This cover encloses the slide, motor and boards in the lower part of a robot's leg. Fitters must reach them on site. z runs up from the floor, x outward.
- From z 219, where a separate plate closes the bottom, to z 518, where an upper cover continues: x ±69, y −78 to 60, the corners at +x bevelled 12 × 20 (at −y) and 11 × 12.
- Machinery fills x −66 to 61, y −76 to 55, but keeps inside the bevels, and where x is under 20 it ends at y 52.
- Fixings at y −76: M4 thread at x −1, z 500; M3 at x 50, z 256, 268 and 280.
- Plug plate on the +y side: x −68 to −2, z 397 to 516; 2.9 mm tapping screws at (−61, 503), (−24, 503), (−33, 415) and (−24, 415). Hands reach the plugs behind it.
- Removable panel on the +x side: 104 × 293, centred at y −5, z 367.5, tapping screws on 88 × 266. Behind it lie screw and rails.
- Dust, rain, knocks. 20 a year.

At 20 a year I print this cover, in ASA for the weather, and I shape it so that it prints upright without any support.

That decides most details. The two openings, 55 × 112 behind the plug plate and 70 × 244 behind the panel, end in a gable: 45° slopes and a flat only 12 mm wide, which the printer can bridge. The bosses for the tapping screws are cones that leave the wall at 45°, and the ribs have 45° flanks.

The wall is 2 mm thick, which leaves about 1 mm to the machinery on the hip side. A wall that thin and almost 130 wide would drum, so the plug side has crossed ribs, 1 mm proud, in a frame that stands 1.2 mm proud.

The bosses reach 4 mm inward, so a tapping screw gets up to 6 mm of plastic where the wall alone would strip. On the back, four plain holes match the threads in the leg. The wall lies flat against the metal there, and the screws can't pull it out of shape.

The opening behind the plug plate is 112 high so that a hand gets in. A large hand is 95 across the knuckles, and the plugs lie 50 to 120 mm deep. An opening only 70 high would measure under 78 mm at its longest, so only fingers would get in and the far plugs would stay out of reach. At 95 mm above its lower edge this one is still 46 wide, in spite of the gable.

The lower edge is at z 382, and a plate that ends at z 397 would leave 15 mm of the opening uncovered. I therefore ask the plate's designer to bring its lower edge down 42 mm, to z 355, and its two lower screw holes as much, to z 373. The cover has its bosses at that height, and the crossed ribs' frame ends just below the longer plate.

Even so, the leg's sleeve, when drawn in, stands behind the opening up to z 473. Before a hand goes in, the foot must be run out at least 190 mm, which takes the sleeve 95 mm down, to z 378; then the body is propped and the key switched off, because a rising sleeve would shear fingers. A flange 24 mm behind the cover's face leaves 30 mm on the hip side. Fingers pass it flat and, at about 100 mm from knuckle to tip, reach some 124 mm deep, but the thumb can't follow, so the far plugs need loops to pull them by.

The part in CadQuery (millimetres):

```python
"""Lower cover B."""

import math
import cadquery as cq

CORNER_X = 267
CLEAR = {3: 3.4, 4: 4.5, 5: 5.5, 6: 6.6}
BEAM_OUT = 152
HIP_X = BEAM_OUT - CORNER_X
OUTPUT_Z = 110
COVER_X, COVER_FRONT, COVER_BACK, COVER_WALL = 69, -60, 78, 2
COVER_PLAN = [(-COVER_X, COVER_FRONT), (58, COVER_FRONT), (COVER_X, -48), (COVER_X, 58), (57, COVER_BACK), (-COVER_X, COVER_BACK)]
COVER_LOW = 219
SEAM_Z = 518
RIB_H = 1.2
RIB_W = 4.4
RIB_PANEL_TOP = 348
COVER_SCREW_Z = (500, 548, 630)
BLOCK_SCREW_X, BLOCK_SCREW_Z = 50, (256, 268, 280)
ENTRY_SCREWS = [(-61, 503), (-24, 503), (-33, 373), (-24, 373)]
HATCH_X, HATCH_Z = (-63, -8), (382, 494)  # behind the entry plate: a hand's way to the leg's plugs
SIDE_PANEL_AT = (5, 367.5)
SIDE_PANEL_HOLES = (88, 266)
SPINE_IN = HIP_X + OUTPUT_Z
SPINE_T = 8
SPINE_X = SPINE_IN + SPINE_T / 2


def side(x):
    """The plane of y and z at x; it looks along +x."""
    return cq.Workplane("YZ", origin=(x, 0, 0))


def front(y):
    """The plane of x and z at y; it looks along -y."""
    return cq.Workplane("XZ", origin=(0, y, 0))


def level(z):
    return cq.Workplane("XY", origin=(0, 0, z))


def rib(plane, a, b, height):
    """A rib from a to b on the plane."""
    run, rise = b[0] - a[0], b[1] - a[1]
    return (
        plane.transformed(
            rotate=(0, 0, math.degrees(math.atan2(rise, run))),
            offset=((a[0] + b[0]) / 2, (a[1] + b[1]) / 2, 0),
        )
        .rect(math.hypot(run, rise), RIB_W)
        .extrude(height, taper=45)
    )


def gabled(plane, a, b):
    """An opening whose top is printed without support."""
    eave = b[1] - (a[1] - a[0]) / 2 + 6
    return (
        plane.moveTo(a[0], eave)
        .lineTo(a[0], b[0] + 4)
        .tangentArcPoint((4, -4))
        .lineTo(a[1] - 4, b[0])
        .tangentArcPoint((4, 4))
        .lineTo(a[1], eave)
        .lineTo(sum(a) / 2 + 6, b[1])
        .lineTo(sum(a) / 2 - 6, b[1])
        .close()
        .extrude(-COVER_WALL)
    )


def make_lower_cover_a():
    left, right, low, high = -COVER_X + 3, 55, COVER_LOW + 4, SEAM_Z - 6
    y, z = SIDE_PANEL_AT
    cover = level(COVER_LOW).polyline(COVER_PLAN).close().extrude(SEAM_Z - COVER_LOW).edges("|Z").fillet(2)

    for p, q in (((left, low), (left, RIB_PANEL_TOP)), ((right, low), (right, high)), ((left, low), (right, low)), ((left, RIB_PANEL_TOP), (right, RIB_PANEL_TOP))):  # crossed ribs in a frame
        cover = cover.union(rib(front(COVER_FRONT), p, q, RIB_H))
    for a, b in ((left + 2, right - 2), (right - 2, left + 2)):
        cover = cover.union(rib(front(COVER_FRONT), (a, low + 3), (b, RIB_PANEL_TOP - 3), RIB_H - 0.2))

    cover = cover.cut(
        level(COVER_LOW).polyline(COVER_PLAN).close().offset2D(-COVER_WALL, "intersection").extrude(SEAM_Z - COVER_LOW)
    )

    boss = cq.Solid.makeCone(7.5, 3.5, 4, cq.Vector(0, 0, -COVER_WALL), cq.Vector(0, 0, -1))  # screw bosses
    for screws in (
        front(COVER_FRONT).pushPoints(ENTRY_SCREWS),
        cq.Workplane("YZ", origin=(COVER_X, y, z)).rarray(*SIDE_PANEL_HOLES, 2, 2),
    ):
        cover = cover.union(screws.eachpoint(lambda loc: boss.moved(loc), useLocalCoordinates=True))
        cover = cover.cut(screws.circle(2.3 / 2).extrude(-(COVER_WALL + 4)))

    cover = cover.cut(gabled(front(COVER_FRONT), HATCH_X, HATCH_Z))
    cover = cover.cut(gabled(side(COVER_X), (y - 35, y + 35), (z - 122, z + 122)))  # way to the ball screw and the rails

    cover = cover.cut(
        front(COVER_BACK).pushPoints([(SPINE_X, COVER_SCREW_Z[0])]).circle(CLEAR[4] / 2).extrude(COVER_WALL)
    )
    return cover.cut(
        front(COVER_BACK).pushPoints([(BLOCK_SCREW_X, z) for z in BLOCK_SCREW_Z]).circle(CLEAR[3] / 2).extrude(COVER_WALL)
    )


part = make_lower_cover_a()

result = part.mirror("XZ")
```
